An air cylinder lifts a slide that runs on its own ball rail; this small part connects the two. Take the rod's axis as origin, y towards the back.

The rod ends in 20 mm of M5 thread and is held by a thin nut, 2.5 mm high, on each side of the part. The slide's plate has its rear face at y -12, with clearance holes for two M3 screws at x ±7, driven from the front. A fixed plate lies at y 10, the rail's carriage at x -16.5, and the slide's edge at x 15.

The pull is 103 N at most, over a 50 mm stroke, several times a minute. Rod and rail won't be perfectly in line, and the part mustn't force them. 200 a year, please.

A plain block does this: 24 x 19 x 8 mm, milled from 6061 flat bar. It keeps 3 mm from the fixed plate and 4.5 mm from the rail's carriage.

The rod passes through a 5.5 mm hole, half a millimetre larger than its thread. The nuts aren't tightened against the block: clamped, the rod would be forced wherever it isn't parallel to the rail. They are set to leave 0.1 mm of play and kept there with medium thread locker, so that the rod finds its own line all along the stroke; the ball rail does the guiding. Block and nuts together take 13 of the 20 mm of thread, which leaves room to set the height.

Two M3 holes are tapped 9 mm deep into the front edge, three diameters, since aluminium threads are soft. The rod pulls 12 mm behind that face, so the block tries to tip about its edge, 4 mm from the screws: 103 x 12 / 4 = 310 N, or 155 N on each. An M3 holds that easily. At 8 mm thick there is 2.5 mm of metal above and below the threads.

CAD program (OpenSCAD, mm):

```openscad
// Rod lug.

$fn = 96;
eps = 0.01;

CLEARANCE = 5.5;  // M5
DRILL_POINT = 0.3;  // of the diameter, at 118 degrees

// M3 thread
TAP = 3;
TAP_DRILL = 2.5;
TAP_DEPTH = 9;
DRILL_DEPTH = 10.2;

PLATE_FACE = -30;
LIFT_Y = PLATE_FACE - 10;
SLIDE_BACK = -52;
ROD_LUG = [[-12, 12], [SLIDE_BACK - LIFT_Y, 7], [-4, 4]];
LUG_SCREW_X = [-7, 7];

module block(xs, ys, zs) {
    translate([xs[0], ys[0], zs[0]])
        cube([xs[1] - xs[0], ys[1] - ys[0], zs[1] - zs[0]]);
}

// A tapped hole from its mouth at the origin, up along z.
module tapped() {
    rotate_extrude()
        polygon([
            [0, -eps],
            [TAP / 2, -eps],
            [TAP / 2, TAP_DEPTH],
            [TAP_DRILL / 2, TAP_DEPTH],
            [TAP_DRILL / 2, DRILL_DEPTH],
            [0, DRILL_DEPTH + DRILL_POINT * TAP_DRILL]
        ]);
}

difference() {
    block(ROD_LUG[0], ROD_LUG[1], ROD_LUG[2]);

    translate([0, 0, ROD_LUG[2][0] - eps])
        cylinder(d = CLEARANCE, h = ROD_LUG[2][1] - ROD_LUG[2][0] + 2 * eps);

    for (x = LUG_SCREW_X)
        translate([x, ROD_LUG[1][0], 0])
            rotate([-90, 0, 0])
                tapped();
}
```
